Please design the forearm of a teaching robot, including the fixed half of its gripper. From the elbow axis: x away from the body, y along the axis, z up.

- Elbow: two 19 mm discs face outward at y = ±18.5, each with four M2.5 threads on a 14 mm circle. The upper arm's servo between them, x ±12 and y ±14.5, reaches down to z = −10.5, and the elbow bends 90° each way.
- Gripper servo: axis parallel to the elbow's at z = −49, body x ±12, y ±14.5, z −59.5 to −16. M2 threads in its x = 12 side at y = ±5, z = −23 and −56.
- Moving jaw: hangs on that servo's discs by 19 mm round eyes, 2 mm thick, outside y = ±18.5. It lies on the −x side down to z = −92 and opens 60° away.
- Grip rod: 6 mm, 37 mm long, ends tapped M2.5, at x = −9.5, z = −91. The jaw closes on it.

The hand lifts 50 g, but a stalled gripper closes with 69 N at the rod, and the robot falls on its hands. Indoor use, 600 a year, either arm.

Frame and fixed jaw are one piece, so no joint between elbow and hand can work loose. I use 2 mm 5052, laser-cut and bent, because this part meets the floor in a fall and a stalled servo in use.

- **Plate:** outer face at x = 14, flat on the servo's side, held by four M2 screws.
- **Cheeks:** they lie against the elbow discs at y = ±18.5. The jaw's eyes turn in the same planes, so each cheek has a 19.8 mm opening there, 0.4 mm clear all round. It cuts back almost to the bend, and the plate and the screwed-on servo carry the load past it.
- **Tip:** below the servo the plate bends 19° toward the jaw and runs on for 23 mm, with an X-braced window.
- **Hooks:** the cheeks reach across to x = −14.5 and hold the grip rod, which ties them together where the jaw presses.

It is symmetrical about its middle plane, so turned half round it serves the other arm.

The part in CadQuery (millimetres):

```python
"""Forearm. Frame and fixed jaw in one; x points away from the body."""

import math
import cadquery as cq

HEAVY_T = 2
M2_FREE = 2.4
M25_FREE = 2.7
FOREARM = 49
DISC_D = 19
DISC_PITCH_R = 7
CENTRE_HOLE = 6.5
ARM_W = 24
ARM_DISC = 18.5
ARM_SIDE_Z, ARM_SIDE_ROWS = 5, (7, -19, -26)  # threads in the gripper servo's side: y from the middle, and rows down from its axis; the plate uses the first and the last row
ARM_FORK_Y = ARM_DISC + HEAVY_T
FOREARM_X, FOREARM_PLATE, TIP_ANGLE, TIP_LENGTH = ARM_W / 2 + HEAVY_T, (-63, -14.5), 19, 23
JAW_X = 14.5
GRIP_ROD = (-9.5, -91)


def polygon(sketch, corners):
    """Draws a closed outline through the corners, each rounded by its radius if it has one."""
    for i, corner in enumerate(corners):
        before, after = corners[i - 1], corners[(i + 1) % len(corners)]
        at = cq.Vector(*corner[:2])
        back, on = (cq.Vector(*before[:2]) - at).normalized(), (cq.Vector(*after[:2]) - at).normalized()
        radius, half = (corner[2] if len(corner) > 2 else 0), back.getAngle(on) / 2
        reach = radius / math.tan(half)
        start = at + back * reach
        sketch = sketch.lineTo(start.x, start.y) if i else sketch.moveTo(start.x, start.y)
        if radius:
            middle = at + (back + on).normalized() * (radius / math.sin(half) - radius)
            sketch = sketch.threePointArc(middle, at + on * reach)
    return sketch.close()


def polygons(sketch, outlines):
    for corners in outlines:
        sketch = polygon(sketch, corners)
    return sketch


def soft(corners, radius=0.5):
    return [(*c, radius)[:3] for c in corners]


def flipped(corners):
    return [(-c[0], *c[1:]) for c in reversed(corners)]


def both(half):
    """A symmetric outline from its half."""
    return half + flipped(half)


def cross(u, v, wide, high, bar):
    """Four triangular windows that leave an X of bars."""
    du, dv = bar / 2 * math.hypot(wide, high) / high, bar / 2 * math.hypot(wide, high) / wide
    return [soft([(u + s * du, v), (u + s * wide / 2, v - high / 2 + dv), (u + s * wide / 2, v + high / 2 - dv)]) for s in (-1, 1)] + \
           [soft([(u, v + s * dv), (u - wide / 2 + du, v + s * high / 2), (u + wide / 2 - du, v + s * high / 2)]) for s in (-1, 1)]


def bend(sketch, angle, t):
    """Draws the section of a bend round the workplane's origin, from its x axis through the angle."""
    inner, outer = [
        [(r * math.cos(math.radians(a)), r * math.sin(math.radians(a))) for a in (0, angle / 2, angle)]
        for r in (t, 2 * t)
    ]
    return (
        sketch.moveTo(*inner[0])
        .threePointArc(inner[1], inner[2])
        .lineTo(*outer[2])
        .threePointArc(outer[1], outer[0])
        .close()
    )


t, k = HEAVY_T, 2 * HEAVY_T
(low, high), root, edge = FOREARM_PLATE, FOREARM_X - k, ARM_FORK_Y - k
outline = [(root, high), (root, 10.5, 10), (-10.5, 10.5, 10), (-11, -20, 3), (5, -38), (1, -59), (-3, -81, 2), (-9, -86.5, 2), (-JAW_X, -86.5, 1), (-JAW_X, -98, 1), (5.5, -85.5, 2), (root, -68, 2)]
slit = soft([(11.5, -28), (11.5, -54), (7.5, -41)], 0.3)
lean = math.radians(TIP_ANGLE)

# plate
plate = cq.Workplane("YZ", origin=(FOREARM_X - t, 0, 0)).moveTo(0, (low + high) / 2).rect(2 * edge, high - low)
plate = (
    polygons(plate, [slit, flipped(slit)])
    .pushPoints([(s * ARM_SIDE_Z, -FOREARM - row) for s in (-1, 1) for row in ARM_SIDE_ROWS[::2]])
    .circle(M2_FREE / 2)
    .extrude(t)
)

# leaning tip and its bend
tip_bend = bend(cq.Workplane("XZ", origin=(root, edge, low)), -TIP_ANGLE, t).extrude(2 * edge)
tip_plane = cq.Plane(
    origin=(root + k * math.cos(lean), 0, low - k * math.sin(lean)),
    xDir=(0, 1, 0),
    normal=(math.cos(lean), 0, -math.sin(lean)),
)
tip_outline = both([(edge, 0), (edge, -1), (ARM_DISC - 0.4, -3, 1), (ARM_DISC - 0.4, -TIP_LENGTH, 1)])
tip = polygons(
    cq.Workplane(tip_plane), [tip_outline, *cross(0, -TIP_LENGTH / 2, 27, 14, 3)]
).extrude(-t)

# one side of the fork, with its jaw and bend
side = polygon(cq.Workplane("XZ", origin=(0, ARM_FORK_Y, 0)), outline).extrude(t)
side = polygon(
    side, soft([(-3.7, -11.6), (5.5, -11.6), (root - k, -30.5), (4, -29), (-4, -17.6)])  # two thicknesses off the bend
).cutBlind(t)
side = (
    side.pushPoints([(0, 0)])
    .circle(CENTRE_HOLE / 2)
    .pushPoints([(DISC_PITCH_R, 0), (0, DISC_PITCH_R), (-DISC_PITCH_R, 0), (0, -DISC_PITCH_R), GRIP_ROD])
    .circle(M25_FREE / 2)
    .pushPoints([(0, -FOREARM)])
    .circle((DISC_D + 0.8) / 2)
    .cutBlind(t)
)
side_bend = bend(cq.Workplane("XY", origin=(root, edge, low + t)), 90, t).extrude(high - low - t)
side = side.union(side_bend)

result = plate.union(tip_bend).union(tip).union(side).union(side.mirror("XZ"))
```
